Near the tip of a drone's wing, this rib holds the skin in shape and passes its air load to the spar: about 250 N at 3.8 g. Distances are from the leading edge, where the chord is 504 mm and the cambered section 15 % thick. The skin takes up the outer 1.1 mm of that section, with a 0.15 mm glue line under it.

The spar is a 50 mm tube, 163 mm back and 14 mm above the chord line, 4.5° off square to the rib. A 14 mm tube runs just inside the leading edge. Stringers of 8 mm lie under the upper skin at 9, 21, 44 and 58 % of the chord, and under the lower skin at 21 and 44 %. All seven are laid in from outside after the ribs are on. An upright web stands 342 mm back, and the rib ends there. Annual quantity: 48.

For 250 N spread over the skin, 3 mm plywood is ample, and a router cuts the outline, notches and holes from one sheet.

The spar's hole fits with 0.1 mm of play for glue and is slightly oval to suit the 4.5°. The spar sits high in the section, so about 7 mm of wood remains above it and twice that below.

Stringers must drop in from outside, so their notches are open to the skin, with round floors that fit the tubes. In front, the rib stops at the middle of the leading-edge tube and cradles its rear half. The rear end is cut straight, to bond to the web.

Round windows of 20, 35, 30 and 20 mm save weight. I size each so that about 17 mm of wood stays above and below it, which still leaves some 9 mm under an 8 mm stringer notch.

CAD program (OpenSCAD, mm):

```openscad
/*
Outer rib 7. x runs aft from the aileron's hinge, which is 384 mm behind the leading edge, and y runs up.
The chord line meets y = 0 at the trailing edge, x = 120, and drops by 2.7 degrees towards the nose.
*/

$fn = 96;

BOND = 0.15;
SLIP = 0.1;
THICK = 0.15;  // NACA four-digit thickness on a cubic camber line
CAMBER = 0.107;
FOIL_STEPS = 24;
SPAR_RISE = 14;
OUTER_PANEL = [[0, -280, 773], [2260, 114, 460]];  // rows: station along the span, leading edge, chord
WALL = 1.1;
SPAR_SWEEP = 6.5;
TIP_SPAR_D = 50;
RIB_T = 3;
RIB_RIM = 13;
RAIL_D = 14;
STRINGER_D = 8;
NOTCH_PLAY = 0.04;
WING_STRINGERS = [[1, 0.09], [1, 0.21], [1, 0.44], [1, 0.58], [-1, 0.21], [-1, 0.44]];  // face, share of the chord
STATION = 945;  // the aileron's pushrod
RIB_AT = 995;  // from the pushrod, along the hinge
VANE_CHORD = 120;
VANE_DROOP = 2.7;
WEB_Y = -42;
FAR = 6000;
windows = [-115, -60, 65, 130];  // from the spar

// Leading edge and chord at a station.
function planform(x) =
    let (root = OUTER_PANEL[0], tip = OUTER_PANEL[1], share = (x - root[0]) / (tip[0] - root[0]))
    [for (k = [1, 2]) root[k] + (tip[k] - root[k]) * share];

// The rib's frame in the panel: x aft, y up, z along the hinge.
trail = planform(STATION) * [1, 1];
sweep = atan(planform(STATION + 1) * [1, 1] - trail);
along = [cos(sweep), sin(sweep), 0];
level = [-sin(sweep), cos(sweep), 0];
aft_dir = level * cos(VANE_DROOP) - [0, 0, sin(VANE_DROOP)];
frame = [aft_dir, cross(along, aft_dir), along];
origin = [STATION, trail - VANE_CHORD / cos(sweep), 0] + along * RIB_AT + (level - aft_dir) * VANE_CHORD;

// Where a line through point along direction crosses the rib's middle plane.
function crossing(point, direction) =
    let (start = frame * (point - origin), run = frame * direction, p = start - run * (start.z / run.z))
    [p.x, p.y];

function foil_point(x, run, side) =
    let (
        row = planform(x), lead = row[0], chord = row[1], s = run * run,
        half = 5 * THICK * (0.2969 * run - 0.126 * s - 0.3516 * pow(s, 2) + 0.2843 * pow(s, 3) - 0.1036 * pow(s, 4))
    )
    [x, lead + s * chord, (CAMBER * s * (1 - s) * (1 - 0.55 * s) + side * half) * chord];

// A point depth under the upper (1) or lower (-1) face; run goes from 0 at the nose to 1 at the tail. lean: half a rib's thickness.
function skin_point(x, run, side, depth, lean = [0, 0, 0]) =
    let (
        here = foil_point(x, run, side),
        across = cross(foil_point(x + 0.1, run, side) - here, foil_point(x, run + 0.00001, side) - here),
        normal = across / norm(across) * side,
        flat = [0, normal.y, normal.z]
    )
    here - flat * ((depth + abs(normal * lean)) / (flat * flat));

// Upper (1) or lower (-1) edge of the rib.
function rib_edge(side, count) = [
    for (k = [0:count])
        let (
            run = 0.94 * k / count,
            a = skin_point(origin.x - 1, run, side, WALL + BOND, along * RIB_T / 2),
            b = skin_point(origin.x + 1, run, side, WALL + BOND, along * RIB_T / 2)
        )
        crossing(a, b - a)
];

// The axis of a straight tube that lies under a skin, at this share of the chord.
function under_skin(side, share, d) =
    let (
        ends = [for (row = OUTER_PANEL) skin_point(row[0], sqrt(share), side, WALL + BOND + d / 2)]
    )
    [ends[0], ends[1] - ends[0]];

// From the middle of a slanted hole to the centre of its round end.
function slot_reach(axis, d) =
    let (run = frame * axis[1], flat = [run.x, run.y], slope = norm(flat) / abs(run.z))
    flat / norm(flat) * (d * norm([1, slope]) + RIB_T * slope - d) / 2;

// The slot for a tube that runs along axis.
module slanted_hole(axis, d, play = SLIP) {
    centre = crossing(axis[0], axis[1]);
    reach = slot_reach(axis, d);
    hull()
        for (end = [-1, 1])
            translate(centre + end * reach)
                circle(d / 2 + play);
}

module nose_notch() {
    rail = under_skin(1, 0, RAIL_D);
    translate([-FAR, -100])
        square([FAR + crossing(rail[0], rail[1]).x, 200]);
    slanted_hole(rail, RAIL_D, NOTCH_PLAY);
}

module stringer_notch(side, share) {
    axis = under_skin(side, share, STRINGER_D);
    centre = crossing(axis[0], axis[1]);
    reach = slot_reach(axis, STRINGER_D);
    r = STRINGER_D / 2;
    half_width = abs(reach.x) + r + NOTCH_PLAY;
    floor_y = centre.y - side * (abs(reach.y) + r + NOTCH_PLAY);
    hull()
        for (x = [-1, 1], y = [r, 3 * STRINGER_D - r])
            translate([centre.x + x * (half_width - r), floor_y + side * y])
                circle(r);
}

// The largest round window at this place along the rib.
module rib_window(aft) {
    top = lookup(aft, rib_edge(1, FOIL_STEPS));
    bottom = lookup(aft, rib_edge(-1, FOIL_STEPS));
    d = 5 * floor((top - bottom - 2 * RIB_RIM - STRINGER_D) / 5);
    translate([round(aft), round((top + bottom) / 2)])
        circle(d / 2);
}

module outline() {
    count = 10 * FOIL_STEPS;
    upper = rib_edge(1, count);
    lower = rib_edge(-1, count);
    polygon(concat(upper, [for (k = [count:-1:1]) lower[k]]));
}

spar_line = [[0, 0, SPAR_RISE], [cos(SPAR_SWEEP), sin(SPAR_SWEEP), 0]];
spar_aft = crossing(spar_line[0], spar_line[1]).x;  // where the spar crosses the rib

linear_extrude(height = RIB_T, center = true)
    difference() {
        outline();
        translate([WEB_Y, -100])
            square([FAR, 200]);
        nose_notch();
        for (stringer = WING_STRINGERS)
            stringer_notch(stringer[0], stringer[1]);
        slanted_hole(spar_line, TIP_SPAR_D);
        for (aft = windows)
            rib_window(spar_aft + aft);
    }
```
